The lowest piece of a salon pouring head collects 4 L/min of warm water and lets it fall as one thin, broad sheet; 2,000 are needed a year. Downward from the underside of the chamber flange above it, with x along the head, it meets M3 threads in that flange at x = 0 and ±44, y = ±18.5, a gasket 2 mm thick and 3.4 wide round an opening of 132.6 × 20.6 mm that must be squeezed to 1.6, and the chamber's lip, which ends 4.4 mm down and holds a round-ended screen of 133.4 × 21.4 × 0.61 mm. The head's outer shells end 2 mm down with an outline of about 163 × 65 mm, and a ledge inside their lower edge leaves an oval opening of 147 × 51 mm for what rises to the flange; the head is used at many angles, and stray water must not stay in it.

A sheet needs an even slot. At 0.6 mm wide and 130 mm long, the steel blade to mould it would not last, so the band is moulded shut in ABS and the slot is cut with a 40 mm slitting saw. The saw's curve leaves 119 mm at the trough's floor, and the water leaves at about 0.9 m/s. A drip edge stands 0.8 mm proud round the slot.

Inside, a trough of 134.4 × 22.4 mm ends 1.6 mm below the flange. Six screw towers reach the flange itself, so they and not the screwdriver set the gasket's squeeze. Eight short ribs carry the screen under the chamber's lip.

The outer wall is 2.2 mm thick and ends 0.25 mm below the shells. Four slots of 5 × 13.5 mm through the floor, between trough and wall, let stray water out at every lean.

CAD program (build123d, mm):

```python
"""Outlet band, as it hangs in the head. Z points up and counts from the centre line of the bar that carries the head: the chamber flange's underside is at z = -80."""

import math
from bisect import bisect
from itertools import accumulate
from build123d import *

RIB_DRAFT = 0.6  # on ribs, bosses and bores
HEAD_FULL = 3
SEAM_Z = -82
SMALL_CLEARANCE_D = 3.3
FLANGE_Z = -80
LIP_Z = -84.4
SCREEN_T = 0.61
GASKET_SQUEEZED = 1.6
SEAM_GAP = 0.25
BAND_ROWS = [(-100, 78.5, 30), (SEAM_Z - SEAM_GAP, 81, 32.5)]
BAND_WALL, BAND_EDGE_R = 2.2, 1.5
TROUGH_SIZE, TROUGH_WALL, TROUGH_RIB_X, TROUGH_RIB = (134.4, 22.4), 1.9, (-48, -16, 16, 48), (1.3, 3)
BAND_SCREWS = [(x, y) for x in (-44, 0, 44) for y in (-18.5, 18.5)]
TOWER_D = 9
TOWER_BORE = 6
TOWER_FLOOR = 2.5
TOWER_TIE_W = 5.5
WEEP_X, WEEP_Y, WEEP_SIZE = 22, 20.5, (5, 13.5, 1.5)  # from the trough to the wall, so that the band runs dry at every lean
SLOT_L, SLOT_W, SLOT_SAW_D, SLOT_SAW_DEPTH, DRIP_SIZE = 130, 0.6, 40, 4.2, (134, 4, 0.8)
UP = (Align.CENTER, Align.CENTER, Align.MIN)
DOWN = (Align.CENTER, Align.CENTER, Align.MAX)


def tan(degrees):
    return math.tan(math.radians(degrees))


def level(z):
    return Plane.XY.offset(z)


def drafted(tip_d, length, draft=RIB_DRAFT, down=False, mode=Mode.ADD):
    """A round boss or cored hole with its tip at the current places; it widens upward, or downward."""
    tip, root = tip_d / 2, tip_d / 2 + length * tan(draft)
    Cone(*((root, tip) if down else (tip, root)), length, align=DOWN if down else UP, mode=mode)


def oval(z, half, front, rear, mid, fullness, lean=0):
    """A level section, widest at y = mid. fullness (front, rear): 2 is an ellipse, 3 is full. lean is the draft from that line."""
    edges = []
    for reach, power in zip((front - mid, rear - mid), fullness):
        inward = tan(lean) * abs(reach)
        turns = [k * math.pi / 400 for k in range(401)]
        rises = [math.sin(t) ** (2 / power) if 0 < k < 400 else 0 for k, t in enumerate(turns)]
        fine = [Vector((half - inward * r) * math.copysign(abs(math.cos(t)) ** (2 / power), math.cos(t)), mid + reach * r, z) for t, r in zip(turns, rises)]
        run = [0, *accumulate((b - a).length for a, b in zip(fine, fine[1:]))]
        spots = [(bisect(run, s := run[-1] * k / 16) - 1, s) for k in range(1, 16)]
        points = [fine[0], *(fine[i] + (fine[i + 1] - fine[i]) * ((s - run[i]) / (run[i + 1] - run[i])) for i, s in spots), fine[-1]]
        ways = [Vector(-inward, way * reach, 0).normalized() * (run[-1] / 16) for way in (1, -1)]
        edges.append(Edge.make_spline(points, ways, parameters=list(range(17)), scale=False))
    return Face(Wire(edges))


def head_oval(z, half, depth, lean=1.5):
    return oval(z, half, -depth, depth, 0, (HEAD_FULL, HEAD_FULL), lean)


def slot_saw_path():
    """Half the travel of the slitting saw's centre, and its height."""
    radius, face = SLOT_SAW_D / 2, BAND_ROWS[0][0] - DRIP_SIZE[2]
    return SLOT_L / 2 - math.sqrt(radius ** 2 - (radius - SLOT_SAW_DEPTH) ** 2), face + SLOT_SAW_DEPTH - radius


def weeps(margin=0):
    """Four slots through the band's floor, outside the trough."""
    (width, length, corner), sole = WEEP_SIZE, BAND_ROWS[0][0]
    with BuildPart() as slots:
        with BuildSketch(level(sole)):
            with GridLocations(2 * WEEP_X, 2 * WEEP_Y, 2, 2):
                RectangleRounded(width + 2 * margin, length + 2 * margin, corner + margin)
        extrude(amount=BAND_WALL)
    return slots.part


slotted = True

(sole, *low), (top, *high) = BAND_ROWS
floor, brim = sole + BAND_WALL, FLANGE_Z - GASKET_SQUEEZED
spread = 2 * (brim - floor) * tan(RIB_DRAFT)
with BuildPart() as band:
    loft([head_oval(*row, lean=0) for row in BAND_ROWS])
    fillet(band.faces().sort_by(Axis.Z)[0].edges(), BAND_EDGE_R)
    rate = [(b - a) / (top - sole) for a, b in zip(low, high)]
    loft([head_oval(z, *(a + k * (z - sole) - BAND_WALL for a, k in zip(low, rate)), lean=0) for z in (floor, top + 1)], mode=Mode.SUBTRACT)
    with BuildSketch(level(floor)):
        SlotOverall(*(size + 2 * TROUGH_WALL + spread for size in TROUGH_SIZE))
    extrude(amount=brim - floor, taper=RIB_DRAFT)
    with Locations(*[(x, y, FLANGE_Z) for x, y in BAND_SCREWS]):  # the towers limit the gasket's squeeze
        drafted(TOWER_D, FLANGE_Z - floor, down=True)
    with BuildSketch(level(floor)):
        with Locations(*{(x, 0) for x, _ in BAND_SCREWS}):
            Rectangle(TOWER_TIE_W, 2 * BAND_SCREWS[1][1])
    extrude(amount=top - floor, taper=RIB_DRAFT)
    with BuildPart(mode=Mode.SUBTRACT):
        with BuildSketch(Plane((0, 0, brim), z_dir=(0, 0, -1))):
            SlotOverall(*TROUGH_SIZE)
        extrude(amount=brim - floor, taper=RIB_DRAFT)
        with BuildSketch(level(floor)):  # ribs that carry the screen
            with Locations(*[(x, side * TROUGH_SIZE[1] / 2) for x in TROUGH_RIB_X for side in (-1, 1)]):
                Rectangle(TROUGH_RIB[0] + 0.2, 2 * TROUGH_RIB[1])
        extrude(amount=LIP_Z - SCREEN_T - floor, taper=RIB_DRAFT, mode=Mode.SUBTRACT)
    with Locations(*[(x, y, FLANGE_Z - TOWER_FLOOR) for x, y in BAND_SCREWS]):
        drafted(TOWER_BORE, FLANGE_Z - sole, down=True, mode=Mode.SUBTRACT)
        Cylinder(SMALL_CLEARANCE_D / 2, TOWER_FLOOR, align=UP, mode=Mode.SUBTRACT)
    with BuildSketch(Plane((0, 0, sole), z_dir=(0, 0, -1))):  # drip edge
        SlotOverall(*DRIP_SIZE[:2])
    extrude(amount=DRIP_SIZE[2], taper=30)
    add(weeps(), mode=Mode.SUBTRACT)
    if slotted:
        travel, centre = slot_saw_path()
        with BuildSketch(Plane.XZ):
            with Locations((0, centre)):
                SlotCenterToCenter(2 * travel, SLOT_SAW_D)
        extrude(amount=SLOT_W / 2, both=True, mode=Mode.SUBTRACT)

result = band.part
```
